Under the rear of a robot vacuum hangs a wet mop pad. Design the plate between the pad and the water tank. Users pull it off by hand before the robot cleans carpets.

x and y run from the robot's middle, y forward; z from the ground. The tank's floor is at z = 6.5, 121.4 mm wide. It has two round sockets of 11.8 mm at (±46, −88), each with an 8×2 mm magnet whose face is at z = 9. Two drip valves at (−28, −86) and (14, −86) hang down to z = 4.1 and are 8.6 mm wide. The robot's underside beside the tank is at z = 10, and a bulge that hangs down to z = 5.5 ends at y = −37.5.

The pad's back lies at z = 4. It is a segment of 136.5 mm radius about (0, −6), behind y = −64.5. Three hook tapes, 60×10×0.6 mm, and two elastic straps at x = ±106 hold it. The straps are 0.7 mm thick and run over the plate's top. If the pad snags, the wheels pull with 24 N. Always wet; 60,000 a year.

The plate must be thin, stiff and easy to take off. I mould it in ABS, which water doesn't harm, as a shallow tray with a 2.5 mm floor and a rim up to z = 9. That leaves 1 mm to the robot's underside, and 0.3 mm where the straps cross the rim.

Its outline is a segment of 138.5 mm radius, 2 mm more than the pad's, cut off at y = −56, well clear of the bulge. The front slopes up, so that it rides over small edges.

Two studs of 11.4 mm enter the tank's sockets. They take the 24 N drag, 12 N each, so the magnets only hold the plate up against the tank. Each stud has a pocket for an 8×2 mm magnet, flush with its top and face to face with the tank's. Nothing keeps the water off these magnets, and neodymium rusts wherever its nickel plating is chipped, so I buy the plate's pair with an epoxy coat, and ask the tank's designer for the same coat on the tank's pair.

Holes of 10 mm let the valves drip straight on to the pad, and leave 0.7 mm round each valve. Holes of 9 mm would leave 0.2 mm, no more than the studs have in their sockets, and with a small error in moulding the plate would push on the soft valves before its studs bear. Recesses 0.6 mm deep sink the hook tapes. Low ribs stiffen the wings, where the straps pull, and two of them locate the tank's sides.

CAD program (CadQuery, mm):

```python
"""Mop carrier."""

import math
import cadquery as cq


def pair(*points):
    """Each point and its image on the robot's left."""
    return [(side * x, y) for x, y in points for side in (1, -1)]


BODY_R = 160
TANK_X = 61
TANK_Z = 6.5
DRIPS = [(-28, -86), (14, -86)]
CARRIER_R, CARRIER_CENTRE, CARRIER_FRONT, CARRIER_RIM = 138.5, (0, -5), -56, 9
STUDS, STUD_D = pair((46, -88)), 11.4  # with the magnets that hold the carrier under the tank
HOOK_TAPES, HOOK_TAPE = [*pair((48, -74)), (0, -129)], (60, 10, 0.6)
PAD_FRONT = -64.5
PAD_T = 4
MAGNET_D = 8
MAGNET_T = 2


def segment(r, centre, front):
    """The part of a circle that lies behind y = front."""
    x, y = centre
    half = math.sqrt(r**2 - (front - y) ** 2)
    return (
        cq.Sketch()
        .segment((x - half, front), (x + half, front))
        .arc((x + half, front), (x, y - r), (x - half, front))
        .assemble()
        .vertices(">Y")
        .fillet(2)
    )


def carrier_body(w=0):
    """The carrier with its front ramp, or what lies a wall w inside it."""
    ramp = (
        cq.Workplane("YZ")
        .polyline([
            (PAD_FRONT - 2, PAD_T - 0.8 + w),
            (CARRIER_FRONT + 1, PAD_T - 0.8 + w),
            (CARRIER_FRONT + 1, PAD_T + 3 + w),
        ])
        .close()
        .extrude(BODY_R, both=True)
    )
    return (
        cq.Workplane("XY", origin=(0, 0, CARRIER_RIM))
        .placeSketch(segment(CARRIER_R - w, CARRIER_CENTRE, CARRIER_FRONT - w))
        .extrude(PAD_T + w - CARRIER_RIM, taper=3)
        .cut(ramp)
    )


# ribs that locate the tank and stiffen the wings
rib_h = CARRIER_RIM - 0.1 - (TANK_Z - 0.5)
ribs = (
    cq.Workplane("XY", origin=(0, 0, TANK_Z - 0.5))
    .moveTo(TANK_X - 0.1, -BODY_R).rect(1.5, BODY_R, centered=False)
    .moveTo(86, -BODY_R).rect(1.4, BODY_R, centered=False)
    .extrude(rib_h)
    .moveTo(TANK_X + 1, -86).rect(BODY_R - TANK_X - 1, 1.4, centered=False)
    .extrude(rib_h)
    .mirror("YZ", union=True)
    .intersect(carrier_body(1))
)

# they take the pad's drag
studs = (
    cq.Workplane("XY", origin=(0, 0, TANK_Z))
    .pushPoints(STUDS)
    .circle(STUD_D / 2)
    .extrude(CARRIER_RIM - TANK_Z, taper=2)
)

# for epoxy-coated magnets
magnets = (
    cq.Workplane("XY", origin=(0, 0, CARRIER_RIM - MAGNET_T))
    .pushPoints(STUDS)
    .circle((MAGNET_D + 0.1) / 2)
    .extrude(MAGNET_T)
)

# wider than the studs' play, to keep the drag off the soft valves
drips = cq.Workplane("XY").pushPoints(DRIPS).circle(10 / 2).extrude(CARRIER_RIM)

hook_tapes = (
    cq.Workplane("XY", origin=(0, 0, PAD_T))
    .pushPoints(HOOK_TAPES)
    .rect(HOOK_TAPE[0] + 0.6, HOOK_TAPE[1] + 0.6)
    .extrude(HOOK_TAPE[2])
    .edges("|Z")
    .fillet(0.5)
)

carrier = (
    carrier_body()
    .cut(carrier_body(TANK_Z - PAD_T))
    .union(ribs)
    .union(studs)
    .cut(magnets)
    .cut(drips)
    .cut(hook_tapes)
)

result = carrier
```
